The removable landing gear of a 1.7 kg quadcopter also lets a dock centre and charge it; the datum is the ground in the middle of the feet, with y toward the tail. The hull's underside is 86 mm up, with a 9.4 mm round hole at y 59 and a slot 7.4 mm wide and 8.6 mm long at y -59, both 5.5 mm deep, a 50 x 107 mm cooling plate hanging 5 mm down between them, and latches screwed to the gear at x ±33.2, 83.5 mm up. Dock bars close to y ±79 at 2 to 22 mm height, then 150 mm wide pushers, 2 to 35 mm up, press with up to 30 N from both sides, and the pins of the one at +x, 4.5 mm proud, need 2 mm of stroke on a 145 x 24 x 1.6 mm contact board facing +x, centred 16.5 mm up, with screws at y -50 and 52 and a plug on its back at y -8; allow for 3 g landings; 150 are made a year.

One sintered PA12 piece joins frame, legs and skids, with no joints to work loose. The frame is a ring round the cooling plate. Its pegs are 7 mm in front and 9 mm behind, so it goes on one way only. The rear peg locates it, and the front one, in its slot, only stops it turning.

Four legs slope out to skids 84 mm from the middle. A 3 g landing is 50 N. If two legs take it all, each bends with 25 x 52 N mm on a section 8 mm wide and 7.4 mm deep, or 18 MPa, against about 45 for the nylon.

The feet are 156 mm long, so the closed bars leave 1 mm at each end. The board's face lies at x 89. Toes at x 91.5 stop the pusher 2.5 mm from it, which gives the pins their 2 mm whatever the motor's force. A window in the skid leaves room for the board's plug, and two cross bars tie the skids together.

The part in CadQuery (millimetres):

```python
"""Landing gear."""

import cadquery as cq

BELLY_Z = 86
SINK = (50, 107)
FIT = 0.2
GEAR_W, GEAR_L, GEAR_RAIL, GEAR_STRUT_Y = 183, 156, (84, 87.4, 4, 29), 53
PEG_Y, PEG_D = 59, (7, 9)  # front and rear differ, so that the gear goes on one way only
STRIP = (145, 24)
STRIP_SCREWS = (-50, 52)
STRIP_PORT = -8

GEAR_LATCH = (33 + FIT, 0, BELLY_Z - 2.5)
PEGS = list(zip(PEG_D, (-PEG_Y, PEG_Y)))


def corner_blocks(x0, x1, y0, y1, height, r):
    """Four upright blocks from the ground, one at each corner of the gear."""
    return (
        cq.Workplane("XY")
        .rarray(x0 + x1, y0 + y1, 2, 2)
        .rect(x1 - x0, y1 - y0)
        .extrude(height)
        .edges("|Z")
        .fillet(r)
    )


def make_gear():
    inner, outer, low, high = GEAR_RAIL
    middle = (low + high) / 2

    gear = (
        cq.Workplane("XY", origin=(0, 0, BELLY_Z - 5.5))
        .rect(2 * GEAR_LATCH[0], 2 * PEG_Y + max(PEG_D) + 2)
        .extrude(5.5)
        .edges("|Z")
        .fillet(6)
    )
    sink = (
        cq.Workplane("XY", origin=(0, 0, 70))
        .rect(SINK[0] + 2, SINK[1] + 1)
        .extrude(BELLY_Z - 70)
        .edges("|Z")
        .fillet(3)
    )
    gear = gear.cut(sink)

    for d, y in PEGS:
        peg = cq.Workplane("XY", origin=(0, y, BELLY_Z)).circle(d / 2).extrude(5).faces(">Z").chamfer(0.8)
        gear = gear.union(peg)

    rails = (
        cq.Workplane("XY", origin=(0, 0, low))
        .pushPoints([(-(inner + outer) / 2, 0), ((inner + outer) / 2, 0)])
        .rect(outer - inner, GEAR_L - 4)
        .extrude(high - low)
    )
    knee = [(27, BELLY_Z - 5), (27, BELLY_Z - 0.5), (35, BELLY_Z - 0.5), (outer, high + 2), (outer, high - 4), (inner - 3, high - 2), (31, BELLY_Z - 7)]
    struts = (
        cq.Workplane("XZ", origin=(0, -GEAR_STRUT_Y + 4, 0))
        .polyline(knee)
        .close()
        .extrude(8)
        .mirror("YZ", union=True)
        .mirror("XZ", union=True)
    )
    gear = (
        gear.union(rails)
        .union(struts)
        .union(corner_blocks(inner - 4, outer, GEAR_L / 2 - 14, GEAR_L / 2, high, 1.5))
        .union(corner_blocks(inner, GEAR_W / 2, STRIP[0] / 2 + 0.3, GEAR_L / 2, high, 1.5))
        .union(corner_blocks(inner, GEAR_W / 2, GEAR_L / 2 - 14, GEAR_L / 2, low + 0.2, 1.5))  # the toe that a pusher meets
    )

    crossbars = (
        cq.Workplane("XY", origin=(0, 0, 18))
        .pushPoints([(0, -(GEAR_L / 2 - 8.75)), (0, GEAR_L / 2 - 8.75)])
        .rect(2 * inner, 4.5)
        .extrude(8)
    )
    gear = gear.union(crossbars)

    slots = (
        cq.Workplane("YZ", origin=(-outer, 0, 0))
        .pushPoints([(y, 17) for y in (-19, -7, 21)])
        .rect(4, 11)
        .extrude(outer - inner)
        .edges("|X")
        .fillet(1.5)
    )
    # room for the contact strip's plug
    port = (
        cq.Workplane("YZ", origin=(inner, 0, 0))
        .center(STRIP_PORT, 16.5)
        .rect(30, 15)
        .extrude(outer - inner)
        .edges("|X")
        .fillet(2)
    )
    gear = gear.cut(slots).cut(port)

    screws = [(y, middle) for y in STRIP_SCREWS]
    bosses = cq.Workplane("YZ", origin=(inner - 2.5, 0, 0)).pushPoints(screws).circle(5.5 / 2).extrude(2.5)
    screw_holes = cq.Workplane("YZ", origin=(inner - 3, 0, 0)).pushPoints(screws).circle(1.7 / 2).extrude(outer - inner + 3)
    gear = gear.union(bosses).cut(screw_holes)

    latch_holes = (
        cq.Workplane("YZ", origin=(GEAR_LATCH[0] - 6, 0, GEAR_LATCH[2]))
        .circle(1.7 / 2)
        .extrude(6)
        .mirror("YZ", union=True)
    )
    return gear.cut(latch_holes)


result = make_gear()
```
